Design the push rod of a caulking gun. Datum: the body's front face; distances run along the rod's axis.

It slides in two 7.2 mm bores, at 0 to 10.5 mm and 52.5 to 59 mm behind the datum. Between them a hardened plate drives it, through a hole 7.6 mm wide and 6.2 mm high. A second hardened plate holds it, through a hole 7.6 x 6.45 mm, with its rear face 67.5 mm behind the datum; pushed forward, it gives 2.4 mm at the rod before the body stops it. Both tilt and bite top and bottom, and must not wedge at the sides.

At the front it carries a steel push disc with a 4.2 mm hole in a 2 mm hub, whose rear face is 220.5 mm ahead of the datum when the gun is closed up. The disc is then 5 mm from the cup's floor and must never strike it. Thrust reaches 1,200 N. The user pulls the rod back by hand. Damp use, 200,000 a year, low cost.

The plates need flats at top and bottom, and the bores allow 7.2 mm over the corners. A 6 mm square would measure 8.5 mm across; a 6 mm hexagon measures 6.93 mm and passes. It is stock cold-drawn C45, zinc plated, and left unhardened to stay straight and softer than the plates.

Fully forward, 223 mm stand free. As a pin-ended column it buckles at about 3,170 N, 2.6 times the load.

The front end is turned to a 4 mm spigot, peened to a 5.5 mm head over the disc. The shoulder behind it bears on about 16 mm2, or 75 MPa. A 30 degree chamfer on the hexagon's corners helps it find the bores.

Behind the holding plate, a pinch squeezes the side corners out to ears 10.9 mm across. They cannot pass the 7.6 mm hole, so they stop the rod within about 3 mm, short of the cup's floor. The tail bends up 55 degrees as a pull, with its top edge blunted.

The model, in CadQuery:

```python
"""Rod."""

import cadquery as cq
from math import cos, radians, sin, sqrt, tan

OPENING = 230  # cup floor to body, for the 310 ml cartridge of 49 to 50 x 215 to 217
CAST_R = 0.8
ROD_AF, TAIL_X, TAIL_L, TAIL_ANGLE, TAIL_R = 6, 83.5, 22.5, 55, 10
ROD_CORNER = ROD_AF / sqrt(3)
TAIL_ROLL = 1.5  # the tail's top edge is blunt
PINCH_X, PINCH_D, EAR_T = 70, 4, 1.4  # a pinch squeezes each side corner out to an ear, the rod's forward stop
TIP_D, TIP_HEAD_D, TIP_HEAD_H = 4, 5.5, 1.5  # a spigot, peened over the disc
SHOULDER_D, LEAD_IN = 6.2, 30  # the disc's seat; behind it the hexagon's corners are chamfered to find the guides
DISC_T = 2
DISC_H = 4.5
DISC_GAP = 5  # to the cup's floor, which the ears keep it from reaching
SHOULDER = DISC_GAP + DISC_H - OPENING


def stud(d, grip, head_d, head_h, peened):
    """A stud through a sheet of that grip: plain, or with the same metal spread to a head."""
    end_d = head_d if peened else d
    head = (
        cq.Workplane("XY", origin=(0, 0, grip))
        .circle(end_d / 2)
        .extrude(head_h * (head_d / end_d) ** 2)
    )
    return cq.Workplane("XY").circle(d / 2).extrude(grip, both=True).union(head).edges(">Z").fillet(CAST_R)


peened = True

lead = ROD_AF / 2 / tan(radians(LEAD_IN))
ears = [(PINCH_X, side * ROD_CORNER) for side in (1, -1)]

bend = TAIL_R * tan(radians(TAIL_ANGLE / 2))  # from the corner to each end of its arc
path = (
    cq.Workplane("XZ")
    .moveTo(SHOULDER, 0)
    .lineTo(TAIL_X - bend, 0)
    .tangentArcPoint((bend * (1 + cos(radians(TAIL_ANGLE))), bend * sin(radians(TAIL_ANGLE))))
    .polarLine(TAIL_L - bend, TAIL_ANGLE)
)
rod = (
    cq.Workplane("YZ", origin=(SHOULDER, 0, 0))
    .polygon(6, 2 * ROD_CORNER)
    .sweep(path)
    .edges(">Z")
    .fillet(TAIL_ROLL)
)

chamfer = (
    cq.Workplane("XY")
    .polyline([
        (SHOULDER, SHOULDER_D / 2),
        (SHOULDER + lead, SHOULDER_D / 2 + ROD_AF / 2),
        (SHOULDER, ROD_AF),
    ])
    .close()
    .revolve(360, (0, 0, 0), (1, 0, 0))
)
tip = (
    stud(TIP_D, DISC_T, TIP_HEAD_D, TIP_HEAD_H, peened)
    .rotate((0, 0, 0), (0, 1, 0), -90)
    .translate((SHOULDER, 0, 0))
)
rod = rod.cut(chamfer).union(tip)

pinches = cq.Workplane("XY").pushPoints(ears).circle(PINCH_D / 2)
rod = rod.cut(pinches.extrude(ROD_AF, both=True))
rod = rod.union(cq.Workplane("XY").pushPoints(ears).circle(PINCH_D / 2).extrude(EAR_T / 2, both=True))

result = rod
```
